Please design the carrier that holds the battery of a floor scrubber robot under its main deck. Datum: the deck's underside, at the middle of the battery; x across, y along.

The battery is 210 (x) × 155 (y) × 182 high and weighs 8.5 kg. It drops in from above through a 214 × 161 opening, and its bottom must rest 131 below the datum. Foam pads 4 thick go between it and the carrier, front and rear. Four M5 screws come down through the deck at x ±90, y ±100.5.

Two motor drivers hang on the outside, each by two M3 screws: at the front at x ±49, 54 down (0.15 kg), and at the rear at x ±74, 66 down (0.43 kg).

Allow 250 N downward for knocks in a van. Stay within x ±130 and 140 below the deck. Water splashes up from the floor and must not collect. We need 1,500 a year.

The battery needs a floor, two walls for the drivers and something to stop it sliding sideways. One 3 mm sheet of 5052-H32 gives all that, laser-cut and bent without welding.

The main strip is 208 wide and runs flange, wall, floor, wall, flange. The walls stand 161 apart, which leaves 3 mm on each side of the battery and squeezes the 4 mm pads. Sideways, two lips 80 wide rise about 20 above the floor. The ends stay open above them, since only the foot needs holding.

At 250 N the floor spans 164 between walls. Across a row of drain holes 148 mm of width is left, so 250 × 164 / 8 over 222 mm³ is 23 MPa, low for this alloy.

The flanges carry clinch nuts for the M5 screws, because nobody can reach a loose nut there. The drivers' M3 threads are tapped in the walls. Four 30 mm holes drain the floor. The tub is tumbled to take off sharp edges, then powder coated against the splash.

The model, in build123d:

```python
"""Battery tub. The brief's datum lies at (0, -50.5, 172) here; z points up and the front is toward -y."""

import math
from collections import namedtuple
from build123d import *

Plan = namedtuple("Plan", "z half front rear r_front r_rear")  # a rounded outline at one height
WINDOW_ANGLE = 51
VENT_Y = 84
CLINCH = {3: (4.2, 6.3, 1.5), 4: (5.4, 7.9, 2), 5: (6.4, 8.7, 2), 6: (8.7, 11, 4)}  # hole, body, height


def pairs(*points):
    """Each point and its mirror image across the centre line."""
    return [(side * x, *rest) for x, *rest in points for side in (1, -1)]


def grid(centre, dx, dy):
    return [(centre[0] + i * dx / 2, centre[1] + j * dy / 2) for i in (1, -1) for j in (1, -1)]


SHEET, BEND_R = 3, 3
DECK_Z = 172
HEAD_DECK_Z = 435
RAIL = (20, 15)
RAIL_X = 155
UPRIGHT_X = RAIL_X + RAIL[0] / 2
BATTERY, BATTERY_Y, BATTERY_Z = (210, 155, 182), -50.5, 41
WELL = (BATTERY[0] + 4, BATTERY[1] + 6)
TUB_FLANGE, TUB_LIP = 28, 22
TUB_SCREWS = grid((0, BATTERY_Y), 180, WELL[1] + 40)
NOSE = Plan(70, 235, -246, 300, 115, 100)
TAIL_Y = 253
TAIL_FOOT_Z = 48
WING_X = 166
HOOD_HALF = 197
PLATE_X = HOOD_HALF + SHEET
GUARD_SCREWS = [(134, 16), (200, 60)]
LIFT_Y = 100
LIMIT_AT = (-94, LIFT_Y)
PORT_AT = (104, 100)
HIGH_ELBOW_HOLES = 54
FAN_AT = (-40, 115)
CLIFF_AT = pairs((56, -232), (208, -118))
REAR_CLIFF_AT = (0, 308)
DOCK_SENSOR_Z = 97
TANK_SENSOR_Z = 385
COMPUTER_AT, WHEEL_DRIVER_Z, ROLLER_DRIVER_Z, SPEAKER_Z = (88, 122), 106, 118, 548
BOX = {  # width, length, height, distance between its two screws along its length
    "wheel driver": (96, 136, 31, 148), "roller driver": (56, 86, 24, 98), "computer": (96, 112, 44, 124), "pump": (36, 80, 42, 92), "valve": (20, 28, 34, 40),
    "contactor": (42, 44, 46, 56), "speaker": (40, 40, 16, 52), "cliff sensor": (12, 18, 14, 30), "corner sensor": (9, 16, 22, 28), "limit switch": (10, 12, 62, 24),
    "tank sensor": (16, 24, 10, 36), "dock sensor": (14, 30, 22, 42)}
FAN_HOLES = 130
BOTH = (1, -1)
CUT = Mode.SUBTRACT
UP, DOWN, FORE, AFT, LEFT, RIGHT = (0, 0, 1), (0, 0, -1), (0, -1, 0), (0, 1, 0), (1, 0, 0), (-1, 0, 0)


def tan(degrees):
    return math.tan(math.radians(degrees))


def polar(radius, degrees):
    return radius * math.cos(math.radians(degrees)), radius * math.sin(math.radians(degrees))


def level(z, at=(0, 0)):
    return Plane((*at, z))


def side_plane(x, at=(0, 0)):
    """Seen from the left: y, z."""
    return Plane((x, *at), (0, 1, 0), (1, 0, 0))


def front_plane(y, at=(0, 0)):
    """Seen from the front: x, z; its normal is -y."""
    return Plane((at[0], y, at[1]), (1, 0, 0), (0, -1, 0))


def facing(at, way, x_dir=None):
    """A place whose z points that way; on a side, its y points up."""
    return Plane(at, x_dir or ((0, way[0], 0) if way[0] else (-way[1] or 1, 0, 0)), way).location


def on_face(way, height, points):
    """Places on a face that looks that way."""
    axis = [abs(v) for v in way].index(1)
    return [facing((*p[:axis], height, *p[axis:2]), way) for p in points]


def pins(plane, points, d, length, draft=0):
    """Round pins that stand on the plane (or hang from it, if the length is negative) and narrow by the draft."""
    seats = [Plane(plane.from_local_coords(p[:2]), z_dir=plane.z_dir * math.copysign(1, length)) for p in points]
    return [Solid.make_cone(d / 2, d / 2 - abs(length) * tan(draft), abs(length), s) if draft else Solid.make_cylinder(d / 2, abs(length), s) for s in seats]


def holes(plane, points, d, depth, draft=0):
    add(pins(plane, points, d, depth, draft), mode=CUT)


def folded(plane, points, length, t=SHEET):
    """A bent strip whose middle line runs through the points, so wide along the plane's normal."""
    points = [Vector(*p) for p in points]
    ways = [(b - a).normalized() for a, b in zip(points, points[1:])]
    lefts = [Vector(-w.Y, w.X) * t / 2 for w in ways]
    shifts = [lefts[0], *(a + b for a, b in zip(lefts, lefts[1:])), lefts[-1]]
    with BuildSketch(plane) as section:
        Polygon(*[tuple(p - s)[:2] for p, s in zip(points, shifts)], *[tuple(p + s)[:2] for p, s in zip(points, shifts)][::-1], align=None)
        for corner, shift, before, after in zip(points[1:], shifts[1:], ways, ways[1:]):
            inward = shift * before.cross(after).Z
            fillet(section.vertices().sort_by_distance(corner + inward)[0], BEND_R)
            fillet(section.vertices().sort_by_distance(corner - inward)[0], BEND_R + t)
    return Solid.extrude(section.sketch.face(), plane.z_dir * length)


def ear_holes(unit, at, along_x=False):
    half = BOX[unit][3] / 2
    return [(at[0] + side * half, at[1]) if along_x else (at[0], at[1] + side * half) for side in BOTH]


def corner_sensor_place(side):
    x, y = polar(NOSE.r_front - 6, WINDOW_ANGLE)
    return Pos(side * (NOSE.half - NOSE.r_front + x), NOSE.front + NOSE.r_front - y, NOSE.z + SHEET) * Rot(0, 0, -side * WINDOW_ANGLE)


def spots(place, points):
    return [tuple((place * Pos(*p)).position)[:2] for p in points]


NOSE_SCREWS = [p for side in BOTH for p in spots(corner_sensor_place(side), ear_holes("corner sensor", (0, 0)))] + [p for at in CLIFF_AT for p in ear_holes("cliff sensor", at, True)]
HIGH_ELBOW_SCREWS = [(PORT_AT[0] + side * HIGH_ELBOW_HOLES / 2, PORT_AT[1]) for side in BOTH]
FAN_SCREWS = [(FAN_AT[0] + x, FAN_AT[1] + y) for x, y in (polar(FAN_HOLES / 2, a) for a in (60, 160, 300))]
TUB_Y = (BATTERY_Y - WELL[1] / 2, BATTERY_Y + WELL[1] / 2)
TAPS = {  # M3 threads through the sheets
    "Main deck": on_face(DOWN, DECK_Z, [*HIGH_ELBOW_SCREWS, *ear_holes("limit switch", LIMIT_AT)]),
    "Battery tub": on_face(FORE, TUB_Y[0] - SHEET, ear_holes("roller driver", (0, ROLLER_DRIVER_Z), True)) + on_face(AFT, TUB_Y[1] + SHEET, ear_holes("wheel driver", (0, WHEEL_DRIVER_Z), True)),
    "Nose plate": on_face(UP, NOSE.z + SHEET, NOSE_SCREWS),
    "Head deck": on_face(DOWN, HEAD_DECK_Z, [*FAN_SCREWS, *ear_holes("computer", COMPUTER_AT)]) + on_face(LEFT, WING_X, ear_holes("speaker", (VENT_Y, SPEAKER_Z), True)),
    "Upright": on_face(LEFT, UPRIGHT_X + SHEET, ear_holes("tank sensor", (0, TANK_SENSOR_Z), True)),
    "Tail bracket": on_face(UP, TAIL_FOOT_Z + SHEET, ear_holes("cliff sensor", REAR_CLIFF_AT, True)) + on_face(AFT, TAIL_Y + SHEET, ear_holes("dock sensor", (0, DOCK_SENSOR_Z), True)),
    "Drive plate": on_face(RIGHT, -PLATE_X, GUARD_SCREWS)}


def tap(sheet):
    add([pin for place in TAPS[sheet] for pin in pins(Plane(place), [(0, 0)], 3, -SHEET)], mode=CUT)


drilled = True

front, rear, floor, top = TUB_Y[0] - SHEET / 2, TUB_Y[1] + SHEET / 2, BATTERY_Z - SHEET / 2, DECK_Z - SHEET / 2
half, lip = WELL[0] / 2, WELL[0] / 2 + SHEET / 2
with BuildPart() as tub:
    add(folded(side_plane(BEND_R - half), [(front - TUB_FLANGE, top), (front, top), (front, floor), (rear, floor), (rear, top), (rear + TUB_FLANGE, top)], 2 * (half - BEND_R)))
    add(folded(front_plane(BATTERY_Y + 40), [(-lip, floor + TUB_LIP), (-lip, floor), (lip, floor), (lip, floor + TUB_LIP)], 80))
    holes(level(DECK_Z), TUB_SCREWS, CLINCH[5][0], -SHEET)
    holes(level(BATTERY_Z), grid((0, BATTERY_Y), 100, 70), 30, -SHEET)  # drains
    if drilled:
        tap("Battery tub")

result = tub.part
```
